- Connects the flexible cup of a strain wave gear to a robot arm, and holds both in one crossed roller bearing.
- Datum: the cup's boss face, height 0, arm side up.
- Cup, below: boss Ø52, 6.8 thick, pilot bore Ø26, eight M6 on Ø40.
- Bearing: 70 x 100 x 13, inner ring from 5.2 to 18.2, abutment Ø78, edge chamfer 0.6. A ring 10 long, bore Ø70, fills the space up to the arm.
- Arm: face at 28.2, spigot bore Ø40, 14 mm web; ten M6 and two 6 mm dowels share twelve equal places on Ø56.
- A 65 x 2 O-ring keeps grease in at the arm's face.
- Peaks: 216 N m of torque, 520 N m of tilting.
- Quantity: 300 a year.

Tilting decides this part. On the bearing's 84 mm roller circle, 520 N m acts like 4 x 520/0.084 = 25 kN on the shoulder under the inner ring. It is 4.7 thick and loaded 2.3 mm outside its root: 6 x 25,000 x 2.3/(π x 70 x 4.7²) = 71 MPa in bending. Steel C45 carries it easily and suits a ground journal.

The flange is turned from a sawn slice, drilled and tapped on a mill, then ground on journal and shoulder. The root between them is R0.5, which clears the bearing's 0.6 chamfer.

A Ø26 pilot, 5 long, centres the cup, and a Ø40 spigot, also 5 high, the arm. Screws enter from both ends. Their circles lie 8 mm apart in radius, so the M6 threads can overlap in height without meeting.

The journal ends in a step, 1.6 deep. With the bore of the filling ring it forms the O-ring's groove. A Ø20 bore runs through.

The model, in FreeCAD:

```python
"""J2 output flange, arm side up. The cup's boss face, the brief's height 0, lies at z = 34.8 here."""

import math
import FreeCAD as App
import Part
from FreeCAD import Vector


def sin(angle):
    return math.sin(math.radians(angle))


def cos(angle):
    return math.cos(math.radians(angle))


def polar(radius, angle):
    return radius * cos(angle), radius * sin(angle)


def bolt_circle(diameter, count, start=0):
    return [polar(diameter / 2, start + 360 * k / count) for k in range(count)]


PITCH = {3: 0.5, 4: 0.7, 5: 0.8, 6: 1, 8: 1.25, 10: 1.5}
LEAD_IN = 0.5
PLAY = 0.04
DOWEL = 6
DOWEL_HOLE = 8.5
TIGHT = 0.02
O_CORD, O_DEEP, O_WIDE = 2, 1.6, 2.8


class GEAR_32:
    long = 37.8
    boss = 52
    boss_t = 6.8
    bore = 26
    boss_pcd = 40
    boss_bolt = 6
    boss_bolts = 8


GEAR_PILOT = 3


class CROSSED_70:
    bore = 70
    w = 13
    inner = 78
    root = 0.5


class J2:
    gear = GEAR_32
    bearing = CROSSED_70
    face = 63
    spacer = 10
    web = 14
    spigot = 40
    bore = 20
    out_pcd = 56
    bolt = 6
    o_out = 65


OUTPUT_SPIGOT = 5
OUTPUT_BOLT_L = 25
CUP_SCREW_L = 20


def turned(profile):
    """A solid of revolution from its half section, as (radius, z)."""
    points = [Vector(r, 0, z) for r, z in profile]
    face = Part.Face(Part.makePolygon(points + points[:1]))
    return face.revolve(Vector(0, 0, 0), Vector(0, 0, 1), 360)


def at(tool, points, z):
    return [tool.translated(Vector(x, y, z)) for x, y in points]


def under(tool, points, z):
    return at(tool.rotated(Vector(0, 0, 0), Vector(1, 0, 0), 180), points, z)


def stepped(d, depth, core, deep):
    """A hole down from z = 0, with a narrower end."""
    return turned([(0, 0), (d / 2, 0), (d / 2, -depth), (core / 2, -depth), (core / 2, -deep), (0, -deep)])


def tapped(d, depth):
    return stepped(d, depth, d - PITCH[d], depth + 3 * PITCH[d])


def dowelled():
    return stepped(DOWEL - TIGHT, DOWEL_HOLE, DOWEL - 0.2, DOWEL_HOLE + 1)


def cup_bolts(gear):
    return bolt_circle(gear.boss_pcd, gear.boss_bolts)


def output_dowels(joint):
    return bolt_circle(joint.out_pcd, 2, 90)


def output_bolts(joint):
    """Twelve places, less the two dowels'."""
    return [place for k, place in enumerate(bolt_circle(joint.out_pcd, 12, 90)) if k % 6]


def groove_radius(o_ring, cord=O_CORD, wide=O_WIDE):
    """The inner wall of a face groove."""
    return (o_ring + cord - wide) / 2


def bearing_top(joint):
    return joint.face - joint.spacer


def bearing_low(joint):
    return bearing_top(joint) - joint.bearing.w


def cup_face(joint):
    return joint.gear.long - GEAR_PILOT


def output_tap(joint):
    return OUTPUT_BOLT_L - joint.web + 0.5


def cup_tap(joint):
    return CUP_SCREW_L - joint.gear.boss_t + 2


def output_profile(joint):
    """From the spigot down the outside to the cup's pilot; the O-ring lies in the step at the journal's end."""
    bore, spigot, journal = joint.bore / 2, (joint.spigot - PLAY) / 2, joint.bearing.bore / 2
    shoulder, boss, pilot = joint.bearing.inner / 2, joint.gear.boss / 2, (joint.gear.bore - PLAY / 2) / 2
    c = LEAD_IN
    top, groove, cup = joint.face + OUTPUT_SPIGOT, groove_radius(joint.o_out), cup_face(joint)
    return [(bore, top), (spigot - c, top), (spigot, top - c), (spigot, joint.face),
            (groove, joint.face), (groove, joint.face - O_DEEP),
            (journal - c, joint.face - O_DEEP), (journal, joint.face - O_DEEP - c),
            (journal, bearing_low(joint)), (shoulder, bearing_low(joint)),
            (shoulder, cup + 0.5), (boss, cup + 0.5), (boss, cup), (pilot, cup),
            (pilot, cup - OUTPUT_SPIGOT + c), (pilot - c, cup - OUTPUT_SPIGOT),
            (bore, cup - OUTPUT_SPIGOT)]


joint = J2

flange = turned(output_profile(joint))
shoulder = [e for e in flange.Edges
            if isinstance(e.Curve, Part.Circle) and abs(e.CenterOfMass.z - bearing_low(joint)) < 0.1]
flange = flange.makeFillet(joint.bearing.root, [min(shoulder, key=lambda e: e.Curve.Radius)])

holes = at(tapped(joint.bolt, output_tap(joint)), output_bolts(joint), joint.face)
holes += at(dowelled(), output_dowels(joint), joint.face)
holes += under(tapped(joint.gear.boss_bolt, cup_tap(joint)), cup_bolts(joint.gear), cup_face(joint))

result = flange.cut(holes).removeSplitter()
Part.show(result)
```
